- Carries two motor controllers, 0.27 kg each, on the side of a drone's arm tube.
- Datum: the tube's axis x; y away from the tube; z across.
- Tube: 50 mm, carbon, with a 66 × 26 mm cable slot facing +y, centred on x = 0.
- Controllers: flat undersides at y = 29, each 108 × 46 mm, centred at x = 2, z = ±26. M4 threads at x = -35 and 40, z = ±38. Their plugs, 44 × 9 mm, point into the tube at z = ±8.
- Cover over them: rim 152 × 112 mm, corners 12; takes 3.5 mm tapping screws at (x, z) = (-63, ±42) and (66, 0).
- Fairing on the tube's far side: pulled toward this part by four M4 screws at x = ±55, z = ±33.
- It must not slip round the tube under rotor vibration. Wet, dusty, chemical mist.
- 40,000 a year.

Clamping suits a carbon tube better than drilling it, so the tray is one half of a clamp and the fairing's screws close it.

It is die-cast in A380. The controller side is one flat face, which lies on the parting. Behind it is a 3 mm plate that stands 1 mm clear of the tube. All the contact is in two ribs, 6 mm thick, at x = ±55, hollowed to the tube's 50 mm.

The ribs stop 1 mm short of the tube's middle, so the screws load the tube before the two halves can meet. Each screw enters a boss at the rib's end, with 12 mm of M4 thread; the pull therefore goes straight into the rib. Over the tube's crown, though, the rib is only 1 mm deep, and the plate bends with it until the hollow lies snug on the tube.

A 64 × 30 mm window passes both plugs. The holes for controllers and cover are cast; only the four threads are cut. Powder coating keeps the spray off.

The cover's screw at (66, 0) lies over the tube's crown, with only 1 mm between plate and tube. A raised head, 2.9 mm high, would foul the tube by 1.9 mm and hold the ribs off. That hole therefore has a 90° countersink, 8.2 mm wide, cast into its tube side, and its screw a countersunk head, which stays within the plate. The cover's other two screws pass beside the tube and keep their raised heads.

The model, in build123d:

```python
"""Controller tray."""

import math
from collections import namedtuple
from build123d import *

Hole = namedtuple("Hole", "at along d depth thread reamed", defaults=(0, False))  # thread: how deep it is tapped
PITCH = {3: 0.5, 4: 0.7, 5: 0.8, 6: 1, 8: 1.25, 10: 1.5, 12: 1.5, 16: 1.5, 33: 1.5}
SIDES = (1, -1)
ALONG = Plane.YZ  # features that run along x
ASIDE = Plane(origin=(0, 0, 0), x_dir=(1, 0, 0), z_dir=(0, 1, 0))  # features that run along y


def tan(degrees):
    return math.tan(math.radians(degrees))


def corners(x, y):
    return [(x, y), (-x, y), (-x, -y), (x, -y)]


ARM_D = 50
ESC_BOX = (152, 112, 12)
TRAY_Y = (26, 29)
CRADLE_SCREWS = corners(55, 33)
ESC_SCREWS = [(-35, 38), (40, 38)]
CAGE_SCREWS = [(-63, 42), (-63, -42), (66, 0)]


def outline(points):
    """A closed sketch through (x, y) or (x, y, corner radius)."""
    face = Face(Wire.make_polygon([p[:2] for p in points]))
    for x, y, *radius in points:
        if radius:
            face = face.fillet_2d(radius[0], [min(face.vertices(), key=lambda v: math.hypot(v.X - x, v.Y - y))])
    return face if face.normal_at().Z > 0 else -face


def rounded(width, height, radius, at=(0, 0)):
    face = Face.make_rect(width, height, Plane((*at, 0)))
    return face.fillet_2d(radius, face.vertices())


def feature(solid, at, on, mode):
    """Adds or cuts the solid at one spot of a plane, or at each of a list."""
    add([solid.moved(on.location * Pos(*spot)) for spot in (at if isinstance(at, list) else [at])], mode=mode)


def pad(sketch, start, end, draft=0, on=Plane.XY, mode=Mode.ADD, at=(0, 0)):
    """Extrudes the sketch from start to end, narrowing by the draft."""
    rise = (0, 0, abs(end - start))
    solid = Solid.extrude_taper(sketch.face(), rise, draft) if draft else Solid.extrude(sketch.face(), rise)
    feature(Pos(0, 0, start) * (solid if end > start else solid.mirror(Plane.XY)), at, on, mode)


def revolved(profile):
    return Solid.revolve(Plane.XZ * outline(profile), 360, Axis.Z)


def turned(profile, at=(0, 0), on=Plane.XY, mode=Mode.ADD):
    """Revolves a profile of (radius, height)."""
    feature(revolved(profile), at, on, mode)


def post(d, start, end, draft=0, at=(0, 0), on=Plane.XY, mode=Mode.ADD):
    """A round boss or hole, d across at its start."""
    turned([(0, start), (d / 2, start), (d / 2 - abs(end - start) * tan(draft), end), (0, end)], at, on, mode)


def drill(holes):
    """Drilled, reamed and tapped holes; a thread is plain, at its major diameter."""
    cuts = []
    for hole in holes:
        r = (hole.d - PITCH[hole.d] if hole.thread else hole.d) / 2
        mouth = [(hole.d / 2, -1), (hole.d / 2, hole.thread), (r, hole.thread)] if hole.thread else [(r, -1)]
        cuts.append(Plane(hole.at, z_dir=hole.along) * revolved([(0, -1), *mouth, (r, hole.depth), (0, hole.depth + 0.6 * r)]))
    add(cuts, mode=Mode.SUBTRACT)


TRAY_TAPPED = [Hole((x, 1, z), (0, 1, 0), 4, 15, 12) for x, z in CRADLE_SCREWS]


def controller_tray_casting():
    with BuildPart() as tray:
        pad(rounded(*ESC_BOX), TRAY_Y[1], TRAY_Y[0], 2, ASIDE)
        for s in SIDES:
            pad(rounded(6, 66, 2, (s * CRADLE_SCREWS[0][0], 0)), TRAY_Y[0], 1, 2, ASIDE)
        post(10, TRAY_Y[0], 1, 1.5, CRADLE_SCREWS, ASIDE)
        post(ARM_D, -80, 80, on=ALONG, mode=Mode.SUBTRACT)
        pad(rounded(64, 30, 8), TRAY_Y[0], TRAY_Y[1], 3, ASIDE, Mode.SUBTRACT)
        post(4.8, TRAY_Y[0], TRAY_Y[1], 3, [(x, s * z) for x, z in ESC_SCREWS for s in SIDES] + CAGE_SCREWS, ASIDE, Mode.SUBTRACT)
        post(8.2, TRAY_Y[0], TRAY_Y[1], 45, CAGE_SCREWS[2], ASIDE, Mode.SUBTRACT)  # countersink: this screw's head must clear the tube
    return tray.part


with BuildPart() as tray:
    add(controller_tray_casting())
    drill(TRAY_TAPPED)

result = tray.part
```
